- One of two side plates, outer faces 50 mm apart, of an arm that pushes a bridge down. Two a year.
- Datum: pivot, arm raised; u forward, v up, both turned 4° back, as the raised arm leans.
- Pivot hub: 22.04 mm, pressed in.
- Hinge pin of a skid between the plates: 10 mm, pressed in at (-58, 378).
- Gear sector: M5 screws at radius 34, at -25° and 5°.
- A fixed 10 mm pin passes through at radius 37. As the arm swings 86°, it travels from 213° to 299° in the arm's frame.
- The wedge's sloping face strip joins the edge from (-95, 458) to (96, 176).
- Raised, the heel rests on a 20 mm round buffer centred at (-85, -35).
- Lowered, the front edge at u -17 lands on a hard buffer at v 77, under one plate only. Motor peak: 120 N m.
- Low weight.
- One other strip, 6 mm thick, lies inside the front edge from v 55 to 176. It is TIG-welded in stitches, only to the plate that meets the hard buffer.

Strips have to be joined along the edges, so the plate should weld well: 6061-T6, 3 mm thick, laser-cut. Welding pulls thin plates about. The hub and pin seats are therefore reamed through both plates after it, which keeps them in line.

The buffers and the wedge line set the outline: a post 78 mm wide that spreads into the wedge, above a round foot of 54 mm radius. The heel's straight edge runs tangent to that foot and lies on the round buffer.

Landing at the motor's peak gives 120 / 0.077 = 1.6 kN. Shared evenly, that bends the post to only about 20 MPa. But the buffer meets one plate, and the load gathers where the post joins the foot. A 16 mm fillet there keeps the stress to an estimated 177 MPa against a yield of 240 away from the welds, still to be tested. TIG heat lowers that yield to about 115 for up to some 30 mm around, and the front strip starts only 23 mm above the fillet. Its first stitch must therefore start at v 62 or higher.

The fixed pin gets a curved slot 13 mm wide, with 3° to spare at each end. Eight 24 mm holes save weight.

CAD program (CadQuery, mm):

```python
"""Arm plate."""

import math
import cadquery as cq

CLEAR = {3: 3.4, 4: 4.5, 5: 5.5, 6: 6.6}
LEAD_IN = 0.4
TIGHT = {6: 0.015, 10: 0.02, 12: 0.03, 15: 0.01, 16: 0.04, 22: 0.04, 24: 0.08}  # the interference of a press fit, by its diameter
ARM_LEAN = 4
ARM_TRAVEL = 86
ARM_T = 3
ARM_HUB_SEAT = 22
POST_BACK = -95
POST_FRONT = -17
ARM_TIP = 458
ARM_TOE = (96, 176)
POST_ROOT_R = 16  # where the post meets the arm's foot
ARM_HOLE_D, ARM_HOLE_0, ARM_HOLE_PITCH = 24, (-62, 68), (55, 70)
ARM_BOLT_R, ARM_BOLT_WAYS = 34, (335, 5)
ARM_HEEL = (POST_BACK, -20)
FOOT_R = 54
FOOT_END = 350
SKID_HINGE = (-58, 378)
ANCHOR_R = 37
ANCHOR_WAY = 217
ANCHOR_SLOT = 13
PIN_D = 10


def polar(r, degrees, about=(0, 0)):
    return about[0] + r * math.cos(math.radians(degrees)), about[1] + r * math.sin(math.radians(degrees))


def bearing_to(a, b):
    return math.degrees(math.atan2(b[1] - a[1], b[0] - a[0]))


ARM_BOLTS = [polar(ARM_BOLT_R, way) for way in ARM_BOLT_WAYS]
ARM_HOLES = [(ARM_HOLE_0[0] + i * ARM_HOLE_PITCH[0], ARM_HOLE_0[1] + j * ARM_HOLE_PITCH[1]) for i, j in [(0, row) for row in range(5)] + [(1, 2), (2, 2), (1, 3)]]
HEEL_WAY = bearing_to((0, 0), ARM_HEEL) % 360 + math.degrees(math.acos(FOOT_R / math.hypot(*ARM_HEEL)))  # where the heel's edge meets the round foot


def anchor_slot():
    """The way of the fixed pin through the turning arm, and three degrees more at each end."""
    start = ANCHOR_WAY - ARM_LEAN - 3
    end = ANCHOR_WAY - ARM_LEAN + ARM_TRAVEL + 3
    middle = (start + end) / 2
    half = ANCHOR_SLOT / 2
    inner, outer = ANCHOR_R - half, ANCHOR_R + half
    return (
        cq.Workplane("XY")
        .moveTo(*polar(outer, start))
        .threePointArc(polar(outer, middle), polar(outer, end))
        .threePointArc(polar(half, end + 90, polar(ANCHOR_R, end)), polar(inner, end))
        .threePointArc(polar(inner, middle), polar(inner, start))
        .threePointArc(polar(half, start - 90, polar(ANCHOR_R, start)), polar(outer, start))
        .close()
        .extrude(ARM_T)
    )


HINGE_SEAT = PIN_D - TIGHT[PIN_D]

foot = [polar(FOOT_R, way) for way in (HEEL_WAY, (HEEL_WAY + FOOT_END) / 2, FOOT_END)]
plate = (
    cq.Workplane("XY")
    .moveTo(*foot[0])
    .threePointArc(foot[1], foot[2])
    .lineTo(42, 12)
    .lineTo(16, 16)
    .lineTo(POST_FRONT, 16)
    .lineTo(POST_FRONT, ARM_TOE[1])
    .lineTo(*ARM_TOE)
    .lineTo(POST_BACK, ARM_TIP)
    .lineTo(*ARM_HEEL)
    .close()
    .extrude(ARM_T)
    .edges(cq.selectors.NearestToPointSelector((POST_FRONT, 16, ARM_T / 2)))
    .fillet(POST_ROOT_R)
)

# the press-fit seats, with a lead-in at both mouths
seats = (
    cq.Workplane("XY")
    .circle(ARM_HUB_SEAT / 2)
    .extrude(ARM_T)
    .union(cq.Workplane("XY").center(*SKID_HINGE).circle(HINGE_SEAT / 2).extrude(ARM_T))
)
plate = (
    plate.cut(seats)
    .edges("%CIRCLE")
    .filter(lambda e: e.radius() < POST_ROOT_R - 1)
    .chamfer(LEAD_IN)
)

plate = (
    plate.cut(cq.Workplane("XY").pushPoints(ARM_HOLES).circle(ARM_HOLE_D / 2).extrude(ARM_T))
    .cut(cq.Workplane("XY").pushPoints(ARM_BOLTS).circle(CLEAR[5] / 2).extrude(ARM_T))
    .cut(anchor_slot())
)

result = plate
```
